A 38 kg outdoor display hangs in the robot's front cabinet on two of these, 600 mm apart. They run from a steel shelf up to the cabinet's lid, and both can be welded to.

Measured from the shelf's top, the lid's underside is at 1,222.4 mm on the part's centre line and rises 4.5° toward the back. The display's flat back lies against the part. On each side it has two M8 threads, 16 mm deep, at 254 and 654 mm. They must be reached from behind, by an arm through a hatch, with a hex key.

Jolts reach 2 g fore and aft. For the depth from the display's back, please stay within 30 mm; cables run behind. Forty a year.

Fastened at both ends, the part is a beam bent by the display's jolts. Half the display at 2 g is 373 N, shared by two screws, which gives 79 N m at the upper one. S235 tube, 40 × 20 × 2 mm, sees about 86 MPa there with its holes counted, and it takes 20 of the 30 mm allowed.

A screw through both walls would crush the tube and need a long shank. Instead the front wall has a 9 mm hole and the rear wall a 14 mm one. The M8 head passes through the rear wall and seats inside, on the front wall, so short screws do and nothing stands out behind.

The tube is sawn square at the foot and at 4.5° at the top, to meet the lid without a gap. The holes are drilled after welding, so that both uprights match the display's 600 × 400 mm pattern.

The model, in build123d:

```python
"""Display upright, lying along x. x is the height above the ground, with the shelf's top at 1424; the display is on the -z side."""

import math
from build123d import *

Z = Vector(0, 0, 1)
CLEAR = {3: 3.4, 4: 4.5, 5: 5.5, 6: 6.6, 8: 9, 10: 11, 12: 13.5, 16: 17.5, 4.8: 5.5}
ACCESS = {6: 12, 8: 14, 10: 18}  # in the far wall of a tube, for a screw's head
SKIN = 1.5
SLAT = (40, 20, 2)
CABINET_Y = -2130
CABINET_TOP = 2640
LID_RISE = 4.5
SHELF_Z = 1422
SHELF_T = 2
DISPLAY, DISPLAY_Z, VESA = (1146, 90, 904), 1878, (600, 400)  # VESA 600 x 400
ON_BASE = (Align.CENTER, Align.CENTER, Align.MIN)


def sin(angle):
    return math.sin(math.radians(angle))


def cos(angle):
    return math.cos(math.radians(angle))


def tan(angle):
    return math.tan(math.radians(angle))


def both(half, about=0):
    return about - half, about + half


def grid(xs, ys, zs=(0,)):
    return [(x, y, z) for z in zs for y in ys for x in xs]


def boss(points, way, d, length, mode=Mode.ADD):
    with Locations(*[Plane(p, z_dir=way) for p in points]):
        Cylinder(d / 2, length, align=ON_BASE, mode=mode)


def drill(points, way, d, depth):
    boss(points, way, d, depth, Mode.SUBTRACT)


def tube(section, start, end, bevels=(0, 0)):
    """Rectangular tube along x. A bevel leans that end's cut along z."""
    width, height, wall = section
    with BuildSketch(Plane.YZ.offset(start - height)) as profile:
        RectangleRounded(width, height, 2 * wall)
        RectangleRounded(width - 2 * wall, height - 2 * wall, wall, mode=Mode.SUBTRACT)
    extrude(profile.sketch, end - start + 2 * height)
    for x, bevel, keep in zip((start, end), bevels, (Keep.TOP, Keep.BOTTOM)):
        split(bisect_by=Plane((x, 0, 0), z_dir=(cos(bevel), 0, -sin(bevel))), keep=keep)


UPRIGHT_Y = CABINET_Y + DISPLAY[1] + SLAT[1] / 2
UPRIGHT_Z = (SHELF_Z + SHELF_T, CABINET_TOP - SKIN + (UPRIGHT_Y - CABINET_Y) * tan(LID_RISE))

with BuildPart() as upright:
    tube(SLAT, *UPRIGHT_Z, (0, LID_RISE))
    for d, depth in ((CLEAR[8], SLAT[1]), (ACCESS[8], SLAT[2])):
        drill(grid(both(VESA[1] / 2, DISPLAY_Z), (0,), (SLAT[1] / 2,)), -Z, d, depth)

result = upright.part
```
